We need the lower end cover of an oil immersion objective, 2,000 a year. Heights are from the tip, upwards.

The body ends in a flat face at 3.2 mm, with an opening of 12.4 mm. Its outside thread, 17.5 x 0.5, runs from there to 7.7. Three adjusting holes at 8.7 must be covered. The steel front cell passes through the cover with a neck of 12.2 mm diameter, from 1.0 up into the body. An O-ring 12 x 1 has to seal that neck just below the body's face, squeezed by about a fifth.

A spring washer, 17.8 inside and 20.1 outside, stands on the cover's upper face at 10.95 and presses with about 5.5 N. Above it turns the iris sleeve, whose lower rim at 11.1 the cover must not touch. Stay within 22 mm diameter and at least 0.8 above the tip. Users look in from the side at the oil drop. Oil and ethanol get wiped over the outside.

This is a threaded cup, so I turn it from brass bar and satin chrome the outside against oil and wiping.

The floor sits at 3.2 mm and meets the body's end, which fixes the height of the upper face. At 21.0 mm outside, that face carries the whole 20.1 mm washer. The skirt reaches 10.95 and covers the adjusting holes.

The O-ring's gland is 13.8 mm in diameter: (13.8 − 12.2) / 2 = 0.8 mm for a 1 mm cord, a fifth of squeeze. It is 1.3 mm high, so the cord fills about 75% and has room to swell. The body's face closes it from above, and a small lead-in lets the ring enter. Below, the 12.4 mm opening leaves 0.1 mm round the neck.

The thread starts behind a 1.2 mm relief and engages over 3.3 mm, more than six turns. Underneath, the outside narrows as a cone from 21 to 12.8 mm, which opens the view of the drop.

The model, in OpenSCAD:

```openscad
// Nose: the lower end cover, drawn upright with z = 0 at its lower end, 1.0 above the tip.
// NOSE_TOP and the names that end in _Z are heights above the tip.

$fn = 96;

SLEEVE_Z = 11.1;        // lower rim of the sleeve
NOSE_TOP = SLEEVE_Z - 0.15;         // under the sleeve's rim
RIM_Z = 2.6;            // lower rim of the nose
NOSE_Z = 1.0;           // end of the nose's cone
END_Z = 3.2;
LEAD = 0.35;            // height of the gland's lead-in
RELIEF_W = 1.2;
EDGE = 0.15;            // broken edge
NOSE_THREAD = 17.5;
LIP_BORE = 12.4;
NOSE_D = 21.0;
TIP_NECK_D = 12.2;
SEAL_CORD = 1.0;
GLAND_H = 1.3;
GLAND_D = TIP_NECK_D + 2 * 0.8 * SEAL_CORD;

NOSE_H = NOSE_TOP - NOSE_Z;
FLOOR_AT = END_Z - NOSE_Z;

// cone, cylinder
NOSE_OUTSIDE = [
    [TIP_NECK_D + 0.6, 0],
    [NOSE_D, RIM_Z - NOSE_Z],
    [NOSE_D, NOSE_H - EDGE],
    [NOSE_D - 2 * EDGE, NOSE_H]
];

// opening, gland with its lead-in, floor that meets the body's end, relief, thread
NOSE_BORE = [
    [LIP_BORE, 0],
    [LIP_BORE, FLOOR_AT - GLAND_H],
    [GLAND_D, FLOOR_AT - GLAND_H],
    [GLAND_D, FLOOR_AT - LEAD],
    [GLAND_D + 2 * EDGE, FLOOR_AT],
    [NOSE_THREAD + 0.1, FLOOR_AT],
    [NOSE_THREAD + 0.1, FLOOR_AT + RELIEF_W],
    [NOSE_THREAD, FLOOR_AT + RELIEF_W],
    [NOSE_THREAD, NOSE_H]
];

// The blank of a round piece: its half section, revolved.
// Both outlines are lists of [diameter, z], from the bottom up.
module turned(outside, bore) {
    rotate_extrude()
        polygon([
            for (p = outside) [p[0] / 2, p[1]],
            for (i = [len(bore) - 1 : -1 : 0]) [bore[i][0] / 2, bore[i][1]]
        ]);
}

turned(NOSE_OUTSIDE, NOSE_BORE);
```
